The loop of a tool chest's toggle latch links the lever to a hook on the lid, and 40,000 a year are sprung in by hand. From the lid's seam and the case front, it pulls in 2.5 mm holes in the lever's two flanges (0.8 mm thick, 11.2 mm over their outsides) on a line 20.3 mm down and 6.3 mm out, and its other end sits on a hook 11.4 mm wide, 13 mm up and 5.5 mm out. Closing draws it by 0.9 mm, which the wire and the sheet that it pulls on take up together at about 170 N, a jolt in carrying reaches about 180 N, and it must not slip out of the holes even when oily.

It has to be springy, stand damp and pass through 2.5 mm holes: 1.8 mm wire in 301 spring steel, bent and tumbled.

The legs are 18 mm apart, which clears both hook and lever. Each leg carries 85 N and stands 3.8 mm outside the middle of the flange, so the wire bends with 85 x 3.8 / 0.573 mm³ = 564 MPa, about half of what hard 301 takes elastically.

Ends bent square would rely on friction, since the pull tends to spread the legs. These are bent 120 degrees instead, so they hook upward behind the flanges and the pull draws them in. The lowest point of each bend sits in its hole, and the end reaches 2.5 mm past the flange. To fit the loop, each leg is spread by 3.8 mm.

All bends have a centreline radius of 3.6 mm, twice the wire.

The model, in CadQuery:

```python
"""Latch loop."""

from math import cos, radians, sin, tan
import cadquery as cq

LOOP_PIVOT = (-20.3, 6.3)
LOOP_SEAT = (13, 5.5)
WIRE_D = 1.8
LOOP_W = 18
LOOP_R, LOOP_BEND, LOOP_TIP = 2 * WIRE_D, 120, 1.5  # the loop's ends hook up behind the lever's flanges, so that its pull draws them in and can't spread them
LOOP_LEAD = LOOP_R * tan(radians(LOOP_BEND / 2))
LOOP_UP = cq.Vector(0, *LOOP_SEAT) - cq.Vector(0, *LOOP_PIVOT)
LOOP_L = LOOP_UP.Length

# the loop's own plane: x across the loop, y from the pivot to the seat
LOOP_PLANE = cq.Plane(
    origin=(0, *LOOP_PIVOT),
    xDir=(1, 0, 0),
    normal=cq.Vector(1, 0, 0).cross(LOOP_UP),
)

d = WIRE_D
r = LOOP_R
x = LOOP_W / 2


def hook(length):
    """Point on the hooked end, at a length back from the heel's corner."""
    return (
        x - length * sin(radians(LOOP_BEND)),
        r - LOOP_LEAD - length * cos(radians(LOOP_BEND)),
    )


end = hook(LOOP_LEAD + LOOP_TIP)
bend = hook(LOOP_LEAD)

path = (
    cq.Workplane(LOOP_PLANE)
    .moveTo(*end)
    .lineTo(*bend)
    .tangentArcPoint((x, r), relative=False)
    .lineTo(x, LOOP_L - r)
    .tangentArcPoint((x - r, LOOP_L), relative=False)
    .lineTo(r - x, LOOP_L)
    .tangentArcPoint((-x, LOOP_L - r), relative=False)
    .lineTo(-x, r)
    .tangentArcPoint((-bend[0], bend[1]), relative=False)
    .lineTo(-end[0], end[1])
)

start = LOOP_PLANE.toWorldCoords(end)
wire = (
    cq.Workplane(cq.Plane(origin=start, normal=LOOP_PLANE.toWorldCoords(bend) - start))
    .circle(d / 2)
    .sweep(path)
)

result = wire
```
